Frame of an air-driven two-finger gripper; 1,500 a year. Z runs forward from the rear face, X is finger travel.

Host: 17 mm spigot, less than 1.5 high; M4 at X/Y 11/7.5 and -11/-7.5; 3 mm dowels at X ±12. M4 also at X ±12, Z 28 on both broad faces, and Y ±7, Z 22 on -X. On +X: M5 fittings at Y ±6.5, Z 22.5, and an M4 x 0.5 needle unit at Y -6.5, Z 7. 4 mm switches along X ±6.8.

Inside: 15.85 mm piston stopping at Z 27; 5.94 mm rod with 6 x 9 x 2.2 seal; 16.9 mm cap on a DIN 472 17 x 1 ring; 2.5 mm ball pressed in from the rear at X/Y 10/-6.5, to plug the air duct; cam head 25 x 7, sweeping Z 37 to 57.5; finger bases 16.94 x 4.94 on Z 45.5, out to X 26.75; 36 N at Z 83. Dust boot in front.

Air 0.6 MPa; limits 65 x 28 mm.

The pressure is low, so the mounting pattern and the sliding fits set the shape. I mill it from 6061-T6 flat bar and hard anodise it, because piston, rod and finger bases all run directly on it. Together with the coats on rod and fingers, that takes 0.045 mm of the rod's play and 0.03 mm of the fingers', so a play of 0.06 mm would shrink to 0.015 and 0.03 mm. The rod's hole and the T-slot's width and height are therefore cut 0.04 mm larger, which leaves 0.055 and 0.07 mm. The coat also takes up to 0.03 mm from the recess and from the dowel hole and slot; cut at 17 and 3 mm they would end at 16.97 and 2.97 mm, too tight for spigot and dowels. They too are cut 0.04 mm wider, at 17.04 and 3.04 mm, which leaves at least 17.01 and 3.01 mm. The model below has all these sizes as cut, before anodising. The cylinder is finished last, on the lathe, which also takes the burrs off the air holes.

The stem is 34 x 23.6 mm. In front it widens to a 54 mm crossbar, which gives the fingers a long T-slot, 17.04 x 5.04 mm, under lips 2.46 mm thick. Behind it a 30 x 10 mm pocket clears the cam head. The rod runs in 5.2 mm of plain 6.04 mm hole.

The switch grooves come closest to the cylinder at a 16.6 mm relief in the bore. The wall there is 1.4 mm, and the hoop stress 0.6 x 8.3 / 1.4 = 3.6 MPa. A groove 2 mm deep and 2 mm wide round the crossbar holds the boot's lip.

The model, in build123d:

```python
"""Body."""

from math import radians, tan
from build123d import *

M4 = (4, 0.7)
M5 = (5, 0.8)
M4_FINE = (4, 0.5)
TAP_LEAD = 2  # pitches that a bottoming tap runs past the full thread
MOUTH, SMALL_MOUTH = 0.3, 0.2  # chamfers on holes
LEAD_IN = 0.3
COAT_ROOM = 0.04  # anodised fits are cut so much wider; after all coats the fingers keep 0.07 of play and the rod 0.055
STEM_W, STEM_L, BODY_T, SHOULDER_R = 34, 38.5, 23.6, 0.5
BAR_W, FLANGE_T, FLANGE_CHAMFER = 54, 1.5, 0.8
COVER_Z = STEM_L + FLANGE_T
BODY_L, BAR_T, BAR_R, BAR_CHAMFER = 53, 21.6, 1, 0.5  # the crossbar under the cover, clear of its folds
LIP_W, LIP_DEPTH = 2, 2  # groove for the cover's lip
SWITCH_D, SWITCH_MOUTH, SWITCH_SUNK = 4, 3, 2.3  # groove for a 4 mm round cylinder switch
SWITCH_PITCH, SWITCH_L = 13.6, 36
SWITCH_DRILLED = SWITCH_L - 1.8  # the undercut ends in a drill's point
SPOT_X, SPOT_Z, SPOT_D, SPOT_DEPTH = 14.4, 3.8, 1.6, 1.2  # inspection spot
DIMPLE_Z, DIMPLE_D = 20.3, 1  # between the ports
FACE_PITCH, FACE_Z, FACE_THREAD = 24, 28, 8  # M4 in both broad faces
SIDE_PITCH, SIDE_Z, SIDE_THREAD, SIDE_DRILLED = 14, 22, 5, 7.5  # M4 opposite the ports
REAR_X, REAR_Y, REAR_THREAD, REAR_DRILLED = 11, 7.5, 8, 10.5  # M4 on a diagonal of the rear face
REAR_HOLES = [(REAR_X, REAR_Y), (-REAR_X, -REAR_Y)]
PIN_X, PIN_D, PIN_DEPTH, PIN_SLOT_L = 12, 3, 3, 4  # hole and slot for 3 mm dowels to ISO 2338
RECESS_D, RECESS_DEPTH = 17, 1.5  # centring recess H9
BORE_D, ROD_D = 16, 6  # ISO 3320
BORE_L = 27
RING_GROOVE_D = 17.8
RING_GROOVE_W = 1.1
CAP_Z, CAP_FLANGE_T = RECESS_DEPTH + RING_GROOVE_W, 0.8
CAP_END_PLAY = 0.2  # the coated cap goes in clear of the ring's groove, though the shoulder's corner is round; the air holds it on the ring
BORE_Z = CAP_Z + CAP_FLANGE_T + CAP_END_PLAY
ROD_SEAL_D = 9
ROD_SEAL_Z, ROD_GROOVE_W, ROD_LIP_D = 28.5, 2.5, 8  # its groove
FUNNEL_D, FUNNEL_SLOPE = 9.2, 30  # leads the rod seal, heel first, through the groove's lip
RELIEF_D, RELIEF_W = 16.6, 1.4  # wider than the seals, at the bore's mouth and round the needle's hole
RAMP_IN, RAMP_OUT = 20, 30  # the slopes that squeeze the seals on their way in and out
PORT_Y, PORT_Z, PORT_THREAD, PORT_DRILLED = 6.5, 22.5, 4.5, 7.4  # for M5 x 0.8 fittings; +Y closes, -Y opens
FEED_D, FEED_Y, FEED_Z, FEED_DEPTH = 1.5, 5.4, 23.2, 12.5  # from the closing port to the rod side, beyond the piston's land
DUCT_X, DUCT_D, DUCT_L = 10, 2, 21.5  # from the opening port to the needle
BALL_SEAT_D = 2.46
BALL_SEAT_L = 3.6
BALL_SINK_D, BALL_SINK = 4, 0.5
NEEDLE_Z = 7
VALVE_SINK_D, VALVE_SINK, VALVE_THREAD, VALVE_DEPTH = 4.3, 1, 5.9, 8.5  # the needle's housing
FINE_LEAD_IN = 0.15  # for the needle unit's O-rings
SEAT_D, SEAT_DEPTH = 1.2, 13.6  # from the needle to the room behind the piston
GUIDE_Z, GUIDE_W, GUIDE_H = 45.5, 17, 5  # T-slot
GUIDE_MOUTH, GUIDE_RELIEF = 11.8, 0.4
POCKET_Z, POCKET_L, POCKET_W, POCKET_R = 36.5, 30, 10, 3.5
ON_BASE = (Align.CENTER, Align.CENTER, Align.MIN)
UNDER = (Align.CENTER, Align.CENTER, Align.MAX)


def tap_drill(thread):
    return thread[0] - thread[1]


def tap_depth(thread, length):
    """How deep the tap goes for that length of full thread."""
    return length + TAP_LEAD * thread[1]


def ramp(wide, narrow, slope):
    """The length of a cone between two diameters."""
    return (wide - narrow) / 2 / tan(radians(slope))


def point_length(d, angle=118):
    return d / 2 / tan(radians(angle / 2))


def half_section(*corners):
    """The outline of a round piece, from (diameter, z) corners."""
    with BuildSketch(Plane.XZ) as section:
        Polygon(*[(d / 2, z) for d, z in corners], align=None)
    return section.sketch


def drilled(d, depth, angle=118):
    """The room of a drilled hole under z = 0."""
    with BuildPart() as room:
        revolve(half_section((0, 0), (d, 0), (d, -depth), (0, -depth - point_length(d, angle))))
    return room.part


def tapped(thread, length, depth, mouth=MOUTH, angle=118):
    """The room of a chamfered hole under z = 0 with that length of full thread, drilled to depth."""
    d, core, end = thread[0], tap_drill(thread), tap_depth(thread, length)
    with BuildPart() as room:
        revolve(half_section((0, 0), (d + 2 * mouth, 0), (d, -mouth), (d, -end), (core, -end), (core, -depth), (0, -depth - point_length(core, angle))))
    return room.part


LABEL_FACE = Plane((0, BODY_T / 2, 0), x_dir=(0, 0, 1), z_dir=(0, 1, 0))  # its x is Z, its y is X
PLAIN_FACE = Plane((0, -BODY_T / 2, 0), x_dir=(0, 0, 1), z_dir=(0, -1, 0))
PORT_FACE = Plane.YZ.offset(STEM_W / 2)
SIDE_FACE = Plane((-STEM_W / 2, 0, 0), x_dir=(0, -1, 0), z_dir=(-1, 0, 0))
BAR_ENDS = [face.offset((BAR_W - STEM_W) / 2) for face in (PORT_FACE, SIDE_FACE)]
REAR_FACE = Plane((0, 0, 0), x_dir=(1, 0, 0), z_dir=(0, 0, -1))


def on_rear(*spots):
    return [REAR_FACE.location * Pos(x, -y) for x, y in spots]


def bore_outline():
    """(diameter, z) from the cap's shoulder to the floor: lead-in, land for the cap's O-ring, relief round the needle's hole, bore."""
    start, end = NEEDLE_Z - RELIEF_W / 2, NEEDLE_Z + RELIEF_W / 2
    way_in, way_out = ramp(RELIEF_D, BORE_D, RAMP_IN), ramp(RELIEF_D, BORE_D, RAMP_OUT)
    return [(RELIEF_D, BORE_Z), (BORE_D, BORE_Z + way_in), (BORE_D, start - way_out), (RELIEF_D, start), (RELIEF_D, end), (BORE_D, end + way_in), (BORE_D, BORE_L)]


switch_y, mouth_end = BODY_T / 2 - SWITCH_SUNK, SWITCH_L - SWITCH_MOUTH / 2
switches = [(side * SWITCH_PITCH / 2, switch_y) for side in (1, -1)]
seal_end = ROD_SEAL_Z + ROD_GROOVE_W
recess_d, rod_hole_d, pin_hole_d, guide_w, guide_h = (size + COAT_ROOM for size in (RECESS_D, ROD_D, PIN_D, GUIDE_W, GUIDE_H))  # as cut, before anodising
with BuildPart() as body:
    # Stem and flange
    Box(STEM_W, BODY_T, STEM_L, align=ON_BASE)
    with BuildSketch(Plane.XY.offset(STEM_L)) as flange:
        Rectangle(BAR_W, BODY_T)
        chamfer(flange.vertices(), FLANGE_CHAMFER)
    extrude(amount=FLANGE_T)
    shoulder = body.edges().filter_by(Axis.Y).filter_by_position(Axis.Z, STEM_L, STEM_L)
    fillet(shoulder.filter_by_position(Axis.X, -STEM_W / 2, STEM_W / 2), SHOULDER_R)

    # Crossbar, with the groove for the cover's lip
    with BuildSketch(Plane.XY.offset(COVER_Z)):
        RectangleRounded(BAR_W - 2 * LIP_DEPTH, BAR_T - 2 * LIP_DEPTH, BAR_R)
    extrude(amount=LIP_W)
    with BuildSketch(Plane.XY.offset(COVER_Z + LIP_W)):
        RectangleRounded(BAR_W, BAR_T, BAR_R)
    extrude(amount=BODY_L - COVER_Z - LIP_W)

    # Finger guide, with a lead-in at each end, and cam pocket
    with BuildSketch(Plane.YZ):
        with Locations((0, GUIDE_Z)):
            Rectangle(guide_w, guide_h, align=(Align.CENTER, Align.MIN))
            Rectangle(GUIDE_MOUTH, BODY_L - GUIDE_Z, align=(Align.CENTER, Align.MIN))
            Rectangle(POCKET_W, GUIDE_RELIEF, align=(Align.CENTER, Align.MAX))
    extrude(amount=BAR_W / 2, both=True, mode=Mode.SUBTRACT)
    chamfer(body.edges().group_by(Axis.Z)[-1], BAR_CHAMFER)
    with BuildSketch(*BAR_ENDS):
        with Locations((0, GUIDE_Z + guide_h / 2)):
            Rectangle(guide_w + 2 * LEAD_IN, guide_h + 2 * LEAD_IN)
    extrude(amount=-LEAD_IN, taper=45, mode=Mode.SUBTRACT)
    with BuildSketch(Plane.XY.offset(POCKET_Z)):
        RectangleRounded(POCKET_L, POCKET_W, POCKET_R)
    extrude(amount=GUIDE_Z - POCKET_Z, mode=Mode.SUBTRACT)

    # Recess, ring groove, bore, rod seal groove and rod guide
    revolve(half_section(
        (0, 0), (recess_d + 2 * LEAD_IN, 0), (recess_d, LEAD_IN), (recess_d, RECESS_DEPTH), (RING_GROOVE_D, RECESS_DEPTH),
        (RING_GROOVE_D, CAP_Z), (recess_d, CAP_Z), (recess_d, BORE_Z), *bore_outline(),
        (FUNNEL_D, BORE_L), (ROD_LIP_D, BORE_L + ramp(FUNNEL_D, ROD_LIP_D, FUNNEL_SLOPE)), (ROD_LIP_D, ROD_SEAL_Z), (ROD_SEAL_D, ROD_SEAL_Z), (ROD_SEAL_D, seal_end),
        (rod_hole_d, seal_end), (rod_hole_d, POCKET_Z - LEAD_IN), (rod_hole_d + 2 * LEAD_IN, POCKET_Z), (0, POCKET_Z)), mode=Mode.SUBTRACT)

    # Switch grooves
    with Locations(*on_rear(*switches)):
        add(drilled(SWITCH_D, SWITCH_DRILLED), mode=Mode.SUBTRACT)
    with BuildSketch(LABEL_FACE):
        with Locations(*[(0, x) for x, _ in switches]):
            SlotOverall(2 * SWITCH_L, SWITCH_MOUTH)
    extrude(amount=-SWITCH_SUNK, mode=Mode.SUBTRACT)
    with Locations(*[(x, y, mouth_end) for x, y in switches]):
        Sphere(SWITCH_MOUTH / 2, rotation=(90, 0, 0), mode=Mode.SUBTRACT)
        Cylinder(SWITCH_MOUTH / 2, SWITCH_MOUTH, align=UNDER, mode=Mode.SUBTRACT)

    # Mounting holes
    with Locations(LABEL_FACE, PLAIN_FACE):
        with Locations((FACE_Z, FACE_PITCH / 2), (FACE_Z, -FACE_PITCH / 2)):
            add(tapped(M4, FACE_THREAD, BODY_T / 2), mode=Mode.SUBTRACT)
    with Locations(SIDE_FACE):
        with Locations((SIDE_PITCH / 2, SIDE_Z), (-SIDE_PITCH / 2, SIDE_Z)):
            add(tapped(M4, SIDE_THREAD, SIDE_DRILLED), mode=Mode.SUBTRACT)
    with Locations(*on_rear(*REAR_HOLES)):
        add(tapped(M4, REAR_THREAD, REAR_DRILLED, SMALL_MOUTH), mode=Mode.SUBTRACT)

    # Dowel hole and slot
    with Locations(*on_rear((PIN_X, 0))):
        CounterSinkHole(pin_hole_d / 2, pin_hole_d / 2 + LEAD_IN, PIN_DEPTH, 90)
    with BuildSketch():
        with Locations((-PIN_X, 0)):
            SlotOverall(PIN_SLOT_L, pin_hole_d)
    extrude(amount=PIN_DEPTH, mode=Mode.SUBTRACT)
    chamfer(body.faces().sort_by(Axis.Z)[0].inner_wires().sort_by_distance((-PIN_X, 0, 0))[0].edges(), LEAD_IN)

    # Ports, and the way from the closing port to the rod side
    with Locations(PORT_FACE):
        with Locations((PORT_Y, PORT_Z), (-PORT_Y, PORT_Z)):
            add(tapped(M5, PORT_THREAD, PORT_DRILLED, angle=180), mode=Mode.SUBTRACT)
        with Locations((FEED_Y, FEED_Z)):
            add(drilled(FEED_D, FEED_DEPTH), mode=Mode.SUBTRACT)

        # Needle housing and seat
        with Locations((-PORT_Y, NEEDLE_Z)):
            CounterSinkHole(VALVE_SINK_D / 2, VALVE_SINK_D / 2 + FINE_LEAD_IN, VALVE_SINK, 90)
            Cylinder(M4_FINE[0] / 2, VALVE_THREAD, align=UNDER, mode=Mode.SUBTRACT)
            Cylinder(tap_drill(M4_FINE) / 2, VALVE_DEPTH, align=UNDER, mode=Mode.SUBTRACT)
            add(drilled(SEAT_D, SEAT_DEPTH), mode=Mode.SUBTRACT)
        with Locations((0, DIMPLE_Z)):
            Cone(0, DIMPLE_D / 2, DIMPLE_D / 2, align=UNDER, mode=Mode.SUBTRACT)

    # Duct from the opening port to the needle, with the seat of its plug
    with Locations(*on_rear((DUCT_X, -PORT_Y))):
        add(drilled(DUCT_D, DUCT_L), mode=Mode.SUBTRACT)
        add(drilled(BALL_SEAT_D, BALL_SEAT_L), mode=Mode.SUBTRACT)
        Cylinder(BALL_SINK_D / 2, BALL_SINK, align=UNDER, mode=Mode.SUBTRACT)

    # Inspection spot
    with Locations(LABEL_FACE.location * Pos(SPOT_Z, SPOT_X)):
        add(drilled(SPOT_D, SPOT_DEPTH), mode=Mode.SUBTRACT)

result = body.part
```
